- Holds a lens and camera on a small vertical slide, which lowers them 80 mm to read a dent.
- Datum: the middle of the carriage's front face. The carriage takes four M3 screws, 20 mm apart across and 15 mm upward, with threads 3.5 mm deep.
- Lens barrel: 30 mm, upright, its axis 32 mm ahead of the face.
- Lead-screw nut: 40 mm to the right, 13 mm ahead; body 10.2 mm, flange 22 mm, four M3 threads on a 16 mm circle.
- A 3 mm lamp lead passes down behind the lens, 18.5 mm from its axis. A steel switch flag sits on top at the left, on two M3 screws 20 mm to the left, 19 and 45 mm ahead.
- At the bottom the carriage's own end, 17.5 mm below the datum, must touch first.
- Free depth ahead: 70 mm. Free width: 36 mm to the left and 55 mm to the right, where the slide passes fixed parts.
- Load: 0.4 kg, and 140 N from the screw.
- 10 a year, indoors.

Lens, nut and carriage must keep their places to each other, so one block holds all three. It is milled from aluminium plate, light for a small slide, and anodised black against stray light.

The block is 77 x 54 x 30 mm. Its 30 mm height ends 15 mm below the middle, so the carriage touches 2.5 mm before it does. The lens sits in a 30.04 mm bore, held by one M5 set screw from the side.

The carriage's screws lie behind the lens. They go in from the front through deep 6 mm holes that cross the empty lens bore, and clamp on 7 mm of metal, so M3 x 10 screws use 3 mm of the carriage's thread.

The nut's flange lies on top. Its screws come from below, with their heads in a recess 22 mm wide and 3.5 mm deep. A 3.5 mm hole passes the lamp's lead, and two M3 threads hold the flag.

The part in CadQuery (millimetres):

```python
"""Camera carrier.

The brief's datum lies at (0, -182, 1167.5). Its "ahead" is +y, its "right" is +x and up is +z; the constant AHEAD points along +x.
"""

import cadquery as cq

PITCH = {3: 0.5, 4: 0.7, 5: 0.8, 6: 1, 8: 1.25, 10: 1.5, 12: 1.75, 16: 2}
CLEARANCE = {3: 3.4, 4: 4.5, 5: 5.5, 6: 6.6, 8: 9, 10: 11, 12: 13.5, 16: 17.5}
COUNTERBORE = {3: 6, 4: 8, 5: 10, 6: 11, 8: 15, 10: 18, 12: 20}
DRILL_POINT = 0.3  # height of a 118 degree point over its diameter

CAMERA_RANGE = (-80, 0)
GUIDE_25_TOP = 40
GUIDE_12_TOP, GUIDE_12_BLOCK_L, GUIDE_12_HOLE_L, GUIDE_12_HOLE_W = 13, 35, 15, 20
NUT_D, NUT_FLANGE_D, NUT_FLANGE_T, NUT_CIRCLE, NUT_SIZE = 10.2, 22, 3.5, 16, 3
LEDGE_Z = 1110
HEAD_TOP = LEDGE_Z - GUIDE_25_TOP
CAMERA_Y = -150
POST_Y = -195
SLIDE_Z = HEAD_TOP + GUIDE_12_BLOCK_L / 2 - CAMERA_RANGE[0]
CARRIER_X, CARRIER_Y, CARRIER_H = (-24, 53), (POST_Y + GUIDE_12_TOP, -128), 30
CARRIER_TOP = SLIDE_Z + CARRIER_H / 2
STEPPER_AT = (40, -169)
LENS_D = 30
CARRIER_GRIP = 7  # metal under the heads of the carriage's screws
CARRIER_LOW, LIGHT_LEAD_Y = SLIDE_Z - CARRIER_H / 2, -18.5
LENS_BORE = LENS_D + 0.04
FLAG_SPOTS = [(-20, CAMERA_Y - 13), (-20, CAMERA_Y + 13)]


def blind_tap(size, depth):
    """A blind tapped hole with its pilot drilling, downwards from the origin."""
    r, small = size / 2, size - PITCH[size]
    deep = depth + 1.6 * PITCH[size]
    return (
        cq.Workplane("XZ")
        .polyline([
            (0, 0),
            (r, 0),
            (r, -depth),
            (small / 2, -depth),
            (small / 2, -deep),
            (0, -deep - DRILL_POINT * small),
        ])
        .close()
        .revolve(360, (0, 0), (0, 1))
    )


def make_camera_carrier():
    top = cq.Workplane("XY", origin=(0, 0, CARRIER_TOP))
    nut = cq.Workplane("XY", origin=(*STEPPER_AT, CARRIER_TOP))
    front = cq.Workplane("ZX", origin=(0, CARRIER_Y[1], SLIDE_Z))

    # for the heads of the nut's screws
    recess = cq.Workplane("XY", origin=(*STEPPER_AT, CARRIER_LOW)).circle(NUT_FLANGE_D / 2).extrude(NUT_FLANGE_T)
    set_hole = (
        cq.Workplane("YZ", origin=(CARRIER_X[0], CAMERA_Y, SLIDE_Z))
        .circle(5 / 2)
        .extrude(-CARRIER_X[0] - LENS_D / 2 + 1)
    )

    carrier = (
        cq.Workplane("XY", origin=(CARRIER_X[0], CARRIER_Y[0], CARRIER_LOW))
        .box(CARRIER_X[1] - CARRIER_X[0], CARRIER_Y[1] - CARRIER_Y[0], CARRIER_H, centered=False)
        .copyWorkplane(top)
        .pushPoints([(0, CAMERA_Y)])
        .hole(LENS_BORE)
        .copyWorkplane(top)
        .pushPoints([STEPPER_AT])
        .hole(NUT_D + 0.3)
        .copyWorkplane(top)
        .pushPoints([(0, CAMERA_Y + LIGHT_LEAD_Y)])
        .hole(3.5)
        .copyWorkplane(nut)
        .polarArray(NUT_CIRCLE / 2, 45, 360, 4)
        .hole(CLEARANCE[NUT_SIZE])
        .cut(recess)
        .copyWorkplane(front)
        .rarray(GUIDE_12_HOLE_L, GUIDE_12_HOLE_W, 2, 2)
        .cboreHole(CLEARANCE[3], COUNTERBORE[3], CARRIER_Y[1] - CARRIER_Y[0] - CARRIER_GRIP)
        .cut(set_hole)
    )
    for x, y in FLAG_SPOTS:
        carrier = carrier.cut(blind_tap(3, 7).translate((x, y, CARRIER_TOP)))
    return carrier


result = make_camera_carrier()
```
